- One of two scissor links in a toy grabber. A trigger turns it, and it swings a jaw.
- Datum: the nose pivot's axis, with heights from the grabber's underside.
- Nose pivot: a 7 mm post. Inside the handle the link has from 1.8 to 7.0 mm of height; the other link starts at 7.1.
- Jaw pivot: 30.4 mm away, outside the handle, whose nose reaches 7.4 mm from the nose pivot in the arm's path. The jaw's 4.8 mm post comes down to 3.0 mm and ends in a retaining flange 6.4 mm across, which must not stand below the underside.
- Trigger: a plate from 5.7 to 8.3 mm high, with a slot 3.2 mm wide. The link drives in it 15 mm from the nose pivot, 170 degrees anticlockwise from the jaw pivot, seen from above. The plate's opening round the nose pivot is 10 mm across.
- Swing: 36 degrees.
- Load: 15 N at the slot.
- Made 100,000 times a year.

Everything here is a matter of layers: the link must pass under its twin, over the handle's floor and round the trigger's plate.

- Inside the handle it runs from 2.0 to 6.9 mm. Outside it uses the full depth from the underside, which makes the arm stiffer.
- The tail stops at 5.5 mm, 0.2 mm below the plate, and a 3 mm pin rises from it to 8.3 mm. The 15 N acts 1.5 mm up the pin: 22.5 N mm / 2.65 mm³ = 8.5 MPa, so the pin can be moulded on in ABS.
- The 11.2 mm hub steps in to 9.6 mm where the plate passes behind it.
- The jaw's eye is 12 mm across with a 5.07 mm bore. A 7.6 mm recess, 3.2 mm deep, hides the flange and leaves it 0.2 mm of play.
- The 6 mm arm is cored from below by a 3.3 mm pocket under a 1.6 mm roof.

All of it draws along the pivots. Where the arm steps down to full depth, 8.9 mm from the nose pivot, its end lies under the root and is formed from below. With the draft of the arm's other sides it would be an undercut of 0.035 mm over the 2.0 mm step, so below the root it leans 1 degree the other way. The injection mould then needs no slide for this shape.

The part in OpenSCAD (millimetres):

```openscad
// Lower link.

$fn = 96;

WALL = 1.8;
DRAFT = 1.0;
FIT_DRAFT = 0.6;  // on tall bosses and on faces that slide
GRIP_T = 14;
GRIP_NOSE = 7;
LINK_LENGTH = 30.4;
LINK_ANGLE = 64;
LINK_W = 6;
LINK_EYE = 6;
LINK_POST = 4.8;
NOSE_POST = 7;
TAIL_LENGTH = 15;
TAIL_ANGLE = 54;
TAIL_PIN = 3;
YOKE_HALF = 1.3;
HUB_WAIST = 9.6;  // the links' hubs step in where the yoke passes behind them
WAIST_FRONT = -2.6;
PIVOT_SEAT = 3;

low = 0;
high = GRIP_T / 2 - 0.1;
root = WALL + 0.2;
tail_top = GRIP_T / 2 - YOKE_HALF - 0.2;
eps = 1 / 64;
ARC_STEPS = 16;

// The upper right corner of a leaning wall that starts at (u, 0), rounded by r.
function shoulder(u, h, lean, r) =
    r == 0 ? [[u - h * tan(lean), h]] :
    [for (i = [0:ARC_STEPS])
        let (a = lean + (90 - lean) * i / ARC_STEPS)
        [u - (h - r) * tan(lean) - r / cos(lean) + r * cos(a), h - r + r * sin(a)]];

module drafted_side(width, height, edge) {
    right = shoulder(width / 2, height, DRAFT, edge);
    polygon(concat(
        [[-width / 2, 0], [width / 2, 0]],
        right,
        [for (i = [len(right) - 1:-1:0]) [-right[i][0], right[i][1]]]
    ));
}

// A bar along x from a to b that narrows upwards by the draft, with its top edge rounded.
module bar(start, end, a, b, width, edge = 0) {
    translate([(a + b) / 2, 0, start])
        intersection() {
            rotate([90, 0, 0])
                linear_extrude(width + 2, center = true)
                    drafted_side(b - a, end - start, edge);
            rotate([90, 0, 90])
                linear_extrude(b - a + 2, center = true)
                    drafted_side(width, end - start, edge);
        }
}

// A round boss or cored hole of diameter d at its start.
module post(start, end, d, slope = DRAFT) {
    length = end - start;
    translate([0, 0, start])
        cylinder(h = length, r1 = d / 2, r2 = d / 2 - length * sin(slope));
}

module along_link() {
    rotate([0, 0, LINK_ANGLE]) children();
}

module along_tail() {
    rotate([0, 0, 180 + TAIL_ANGLE]) children();
}

module at_pivot() {
    along_link() translate([LINK_LENGTH, 0, 0]) children();
}

module arm() {
    along_link()
        difference() {
            bar(low, high, GRIP_NOSE + 1.8, LINK_LENGTH, LINK_W, edge = 0.6);
            // below the root the arm's end is formed from below, so it leans the other way
            bar(low - eps, root, 0, GRIP_NOSE + 1.9, LINK_W + 1);
        }
}

// The layer behind the nose's pivot in which the yoke runs.
module yoke_room() {
    translate([-NOSE_POST, -NOSE_POST, tail_top])
        cube([WAIST_FRONT + NOSE_POST, 2 * NOSE_POST, 2 * YOKE_HALF + 0.4]);
}

module tail() {
    past = 2.5;
    width = 5;
    radius = 2.3;
    along_tail() {
        hull()
            for (x = [-past + radius, TAIL_LENGTH + past - radius], side = [-1, 1])
                translate([x, side * (width / 2 - radius), root])
                    cylinder(h = tail_top - root, r1 = radius,
                             r2 = radius - (tail_top - root) * tan(DRAFT));
        translate([TAIL_LENGTH, 0, 0])
            post(tail_top - eps, GRIP_T / 2 + YOKE_HALF, TAIL_PIN, 0);
    }
}

module eye() {
    at_pivot()
        rotate_extrude()
            polygon(concat(
                [[0, low], [LINK_EYE, low]],
                shoulder(LINK_EYE, high, atan(0.12 / high), 0.8),
                [[0, high]]
            ));
}

// A lower eye turns on the upper eye's post, over the screw's flange.
module pivot() {
    at_pivot() {
        post(low - eps, PIVOT_SEAT + 0.2, 7.6);
        post(low - eps, high + eps, LINK_POST + 0.27, 0);
    }
}

difference() {
    union() {
        difference() {
            union() {
                arm();
                along_link() bar(root, high, 0, 11, LINK_W - 0.4);
                post(root, high, NOSE_POST + 4.2);
            }
            yoke_room();
        }
        post(root, high, HUB_WAIST, 0);
        tail();
        eye();
    }
    along_link()
        bar(low - eps, high - 1.6, 11.5, LINK_LENGTH - LINK_EYE, LINK_W - 2.7);
    post(low, high + eps, NOSE_POST + 0.3, -FIT_DRAFT);
    pivot();
}
```
